Two pegs stand out behind the rover's body, so that a child can add further kit pieces there. Design the peg.

One end goes into a cover: 3.2 mm hole, 3.6 mm of material, with a counterbore on the outside 4.3 mm in diameter and 0.6 mm deep. The other end goes into a kit piece 5.4 mm thick, with the same hole and that counterbore on both faces. Hold the added piece at least 12 mm off the cover, so that fingers fit between.

The two pegs sit 5 mm apart, centre to centre. Both ends must go in and come out by hand, many times, without tools. Loads are only what a child's fingers apply. We need 400,000 a year.

Both ends are split and barbed, because a snap can be pulled out again where a tight pin would wear. ABS springs well enough if the strain stays near 1%.

The barbs stand 0.25 mm beyond the hole on each side. At the tip the 1 mm slit runs back 9 mm, which leaves about 7 mm of prong before the barb: 1.5 × 1.4 × 0.25 / 7² = 1.1%. At the cover end the slit runs 5.4 mm into the barrel, since the 3.6 mm grip alone would make a stiff, short prong. The cover-end barbs are ramped both ways, so they release.

The tip has two narrow barbs like the cover end's, because a barb that ran all round would not go into its hole by hand. The prongs close only across the slit; the other way such a barb would stay about 3.55 mm wide, 0.35 mm more than the hole. Each narrow barb is 1.17 mm in radius about a line 0.68 mm from the peg's axis: with the prongs pressed in by 0.25 mm they reach 0.68 − 0.25 + 1.17 = 1.6 mm, the hole's radius.

The barrel is 4.4 mm in diameter, which leaves 0.6 mm between neighbours. A 4 mm shoulder seats in the cover's counterbore, and the far shoulder begins 15 mm out. The barrel also has two flutes and a collar.

The peg is moulded lying down, parted along its length, so the slits need no slides.

The part in CadQuery (millimetres):

```python
"""Split peg. Lies along x: a snap shank for the cover, a barrel with a collar, and a split, barbed tip."""

import cadquery as cq

DRAFT = 0.7
HOLE = 3.2
MOUTH_DEPTH = 0.6
SHOULDER = 4  # the cover end stops with this diameter on the counterbore's flat floor
EASE = 0.06
BARB = 0.25
BARB_L = 1
BARB_RAMP = 0.15
SLIT = 1
LEAD_IN = 0.3
PIN = HOLE - EASE
COVER_T = 1.6
COVER_BOSS = 2


def snap_shank(grip):
    """Stands along +x from the face at x = 0: a shoulder in the counterbore, and two barbs, narrower than the hole, that begin this far in.
    They are ramped both ways, since the kit is built anew. The piece slits it."""
    r, tip, barb_r = PIN / 2, grip + BARB_L, PIN / 2 - 0.4
    shank = (
        cq.Workplane("XY")
        .polyline([(0, 0), (0, SHOULDER / 2), (MOUTH_DEPTH, SHOULDER / 2), (MOUTH_DEPTH, r),
                   (grip + BARB_RAMP, r), (tip, r - LEAD_IN), (tip, 0)])
        .close()
        .revolve(360, (0, 0, 0), (1, 0, 0))
    )
    barb = (0, 0), (0, barb_r - BARB - EASE), (BARB_RAMP, barb_r), (BARB_L, barb_r - BARB - LEAD_IN - EASE), (BARB_L, 0)
    for side in (1, -1):
        axis = side * (HOLE / 2 + BARB - barb_r)
        shank = shank.union(
            cq.Workplane("XY", origin=(grip, axis, 0))
            .polyline([(x, side * y) for x, y in barb])
            .close()
            .revolve(360, (0, 0, 0), (1, 0, 0))
        )
    return shank


r, grip, barb_r = PIN / 2, COVER_T + COVER_BOSS, PIN / 2 - 0.4
peg = (
    cq.Workplane("XY")
    .polyline([(0, 0), (0, 2.2), (8, 2.2), (8, 1.8), (9, 1.8), (9, 2.2), (10.2, 2.2), (10.2, 1.9),
               (15, 1.9), (15.5, r), (20, r), (22, 1.3), (22, 0)])
    .close()
    .revolve(360, (0, 0, 0), (1, 0, 0))
    .union(snap_shank(grip).rotate((0, 0, 0), (0, 0, 1), 180))
)

barb = (0, 0), (0, barb_r - BARB - EASE), (0.5, barb_r), (2.5, barb_r - BARB - LEAD_IN - EASE), (2.5, 0)
for side in (1, -1):  # the tip's barbs, narrower than the hole, since the prongs close only across the slit
    axis = side * (HOLE / 2 + BARB - barb_r)
    peg = peg.union(
        cq.Workplane("XY", origin=(19.5, axis, 0))
        .polyline([(x, side * y) for x, y in barb])
        .close()
        .revolve(360, (0, 0, 0), (1, 0, 0))
    )

slits = (
    cq.Workplane("XY")
    .pushPoints([(22, 0), (-grip, 0)])  # the shank's prongs begin well inside the barrel
    .slot2D(18, SLIT)
    .extrude(3, taper=-DRAFT)
)
peg = peg.cut(slits).cut(slits.mirror("XY"))

for side in (1, -1):  # flutes in the barrel
    peg = peg.cut(cq.Workplane("XY", origin=(4.2, 0, side * 0.6)).slot2D(6, 1.6).extrude(side * 2))

result = peg
```
